Inside a loader's bucket, a 20 mm pocket roof meets the 16 mm back shell at a right angle. Six lugs, each 50 mm thick, are welded under the roof, and their tips end at this corner. Measured from the bucket's middle, their inner faces lie at 70, 200 and 430 mm on both sides. The roof ends at 480 mm; the shell carries on.

At full breakout the two middle lugs are pulled with 1,570 kN together, which tries to tear the corner open at their tips. Spread that pull into roof and shell from the ore side.

Ore slides over the corner and must not hang up, so keep within 250 mm along the roof and 100 mm up the shell. Roof and shell are wear steel, welded with preheat. 120 buckets a year.

Thin plates fail where a thick lug ends suddenly behind them. A heavy bar laid in the corner, welded to roof and shell, bridges the lug tips and shares their pull over a longer seam.

It is flame-cut from 80 mm S355, which bends rather than cracks and welds well to the wear plate. It lies 190 mm along the roof and 80 mm up the shell, low enough for ore to pass.

The full width runs to about 254 mm each side of the middle, just past the four inner lugs, whose outer faces are at 250 mm. From there it tapers to 25 mm at 640 mm. So the ends lie on the shell, 160 mm beyond the roof, and are soft there. A square end would only move the hard spot from the lugs to the shell. The shoulders are rounded at 200 mm. Stress at the lug tips is to be checked with strain gauges.

The model, in CadQuery:

```python
"""Backing bar. Its ends are tapered, so that they are soft on the shell."""

import cadquery as cq

LUG_T = 50
INNER_LUG_Y = 200
BACKING, BACKING_Y = (190, 80), 640  # a bar in the corner of pocket roof and shell spreads the pull of the lugs' tips: along the roof, along the shell

width, t = BACKING

result = (
    cq.Workplane("XY")
    .polyline([
        (0, -BACKING_Y),
        (25, -BACKING_Y),
        (width, -INNER_LUG_Y - 2 * LUG_T),
        (width, INNER_LUG_Y + 2 * LUG_T),
        (25, BACKING_Y),
        (0, BACKING_Y),
    ])
    .close()
    .extrude(t)
    .edges("|Z")
    .edges(">X")
    .fillet(200)
)
```
